The floor closes a small tracked robot's hull from below, carries its electronics and takes up their heat; 200 are needed a year, for damp and dusty rooms. From the middle of its underside (x forward, z up), the walls' inner faces lie at y ±93.5 mm and the end panels' at x ±148, blocks 10 long and 12 wide fill the four corners, M4 threads wait above (±50, ±87.5), and each panel has M3 clearance holes at y ±75, z 9.5. Boards of 60 × 70 at (-67, ±45), 66 × 100 at (-1, -28) and 66 × 52 at (-1, 52) stand on M3 posts 4 mm in from their edges, a strap for the 0.6 kg battery needs M4 studs at x 42.5 and 137.5, y ±13, and a connector's nut on the rear panel, at y 0, z 26, needs 14 mm of radius for its spanner.

The floor must join four neighbours, hold boards and conduct heat, so it is one 2 mm sheet of 5052, which bends well and spreads heat. It is laser-cut, and both ends are bent up on a brake.

- The main sheet is 275.4 × 186.4 mm, 0.3 mm clear of each wall. Beyond x ±137.7 it narrows to 162.4 mm to pass the corner blocks.
- The lips rise to z 16 and give the end panels their M3 threads. The clinch nuts' 4.2 mm holes start 3.4 mm above the bend, so the sheet round them is flat.
- A notch 28 mm wide in the rear lip, down to z 12, frees the connector's nut and spanner.
- Sixteen 4.2 mm holes take pressed-in board posts, and four of 4 mm take the strap's studs. No loose nut has to be held from below.
- Four 4.5 mm holes pass the M4 screws.

The part in build123d (millimetres):

```python
"""Floor."""

import math
from build123d import *

COVER = 2  # deck, floor, panels and strap
CLEAR = {2.5: 2.9, 3: 3.4, 4: 4.5}  # ISO 273, medium
EDGE_R, CORNER_R = 1, 2  # corners of covers, and of brackets
HULL_END = 150  # half the length
WALL_IN = 93.5
HULL_BOTTOM = 56
PANEL_IN = HULL_END - COVER
COVER_HALF = WALL_IN - 0.3
BLOCK_W = 12
SCREW_Y = WALL_IN - BLOCK_W / 2
FLOOR_SCREW_X = 50
PANEL_LOW_Z = 65.5
LIP_SCREW_Y = 75
LIP_HALF, LIP_TOP = 81.2, 72  # the floor's upturned ends
EDGE_H = 10
FLOOR_END = PANEL_IN - EDGE_H - 0.3  # where the floor narrows to clear the blocks
LIP_NOTCH = (14, 68)  # half width and bottom: room in the rear lip for the socket's nut and its spanner
BATTERY_X, BATTERY = 90, (70, 112, 38)  # 6S2P of 18650 cells
PACK_PLAY = 1
STUD_OUT = 9.5
STUD_Y = 13
STRAP_IN = BATTERY[0] / 2 + PACK_PLAY
STUDS = [(way * (STRAP_IN + COVER + STUD_OUT), y) for way in (-1, 1) for y in (-STUD_Y, STUD_Y)]
CLINCH_HOLE = 4.2
STUD_HOLE = 4
BOARD_INSET = 4
DRIVER, POWER, CONTROL = (60, 70), (66, 100), (66, 52)
BOARDS = [("Driver board", DRIVER, (-67, -45)), ("Driver board", DRIVER, (-67, 45)), ("Power board", POWER, (-1, -28)), ("Control board", CONTROL, (-1, 52))]
SIDES = (-1, 1)  # right, left


def both_ways(half, middle=0):
    """Corners right of a middle line, and their mirror images after them."""
    return [(middle + x, *rest) for x, *rest in half] + [(middle - x, *rest) for x, *rest in half[::-1]]


def folded(line, thickness, width, inside=None):
    """A strip bent along (x, z) points of its middle; the inside radii are one thickness unless given."""
    inside = inside or thickness
    with BuildPart() as strip:
        with BuildSketch(Plane.XZ) as section:
            with BuildLine():
                faces = [[], []]
                headings = [math.atan2(b[1] - a[1], b[0] - a[0]) for a, b in zip(line, line[1:])]
                for (x, z), before, after in zip(line, headings[:1] + headings, headings + headings[-1:]):
                    for face, hand in zip(faces, (1, -1)):
                        reach, mean = hand * thickness / 2 / math.cos((after - before) / 2), (before + after) / 2
                        radius = 0 if before == after else inside if hand * (after - before) > 0 else inside + thickness
                        face.append((x - reach * math.sin(mean), z + reach * math.cos(mean), radius))
                Polyline(*[corner[:2] for corner in faces[0] + faces[1][::-1]], close=True)
            make_face()
            for x, z, radius in faces[0] + faces[1]:
                if radius:
                    fillet(section.vertices().sort_by_distance((x, z, 0))[0], radius)
        extrude(amount=width / 2, both=True)
    return strip.part


def board_holes(size):
    return [(i * (size[0] / 2 - BOARD_INSET), j * (size[1] / 2 - BOARD_INSET)) for i in (-1, 1) for j in (-1, 1)]


FLOOR_SCREWS = [(way * FLOOR_SCREW_X, side * SCREW_Y) for side in SIDES for way in (-1, 1)]
LIP_SCREWS = [(side * LIP_SCREW_Y, PANEL_LOW_Z) for side in SIDES]
POSTS = [(x + i, y + j) for _, size, (x, y) in BOARDS for i, j in board_holes(size)]
FLOOR_LINE = both_ways([(PANEL_IN - COVER / 2, LIP_TOP - HULL_BOTTOM), (PANEL_IN - COVER / 2, COVER / 2)])[::-1]

with BuildPart() as floor:
    add(folded(FLOOR_LINE, COVER, 2 * LIP_HALF))
    with BuildSketch():
        RectangleRounded(2 * FLOOR_END, 2 * COVER_HALF, EDGE_R)
    extrude(amount=COVER)
    with BuildSketch(Plane.YZ.offset(-PANEL_IN)):
        with Locations((0, LIP_TOP - HULL_BOTTOM)):
            RectangleRounded(2 * LIP_NOTCH[0], 2 * (LIP_TOP - LIP_NOTCH[1]), CORNER_R)
    extrude(amount=COVER, mode=Mode.SUBTRACT)
    with Locations(*FLOOR_SCREWS):
        Hole(CLEAR[4] / 2)
    with Locations(*POSTS):
        Hole(CLINCH_HOLE / 2)
    with Locations((BATTERY_X, 0)), Locations(*STUDS):
        Hole(STUD_HOLE / 2)
    with Locations(Plane.YZ), Locations(*[(y, z - HULL_BOTTOM) for y, z in LIP_SCREWS]):
        Hole(CLINCH_HOLE / 2)

result = floor.part
```
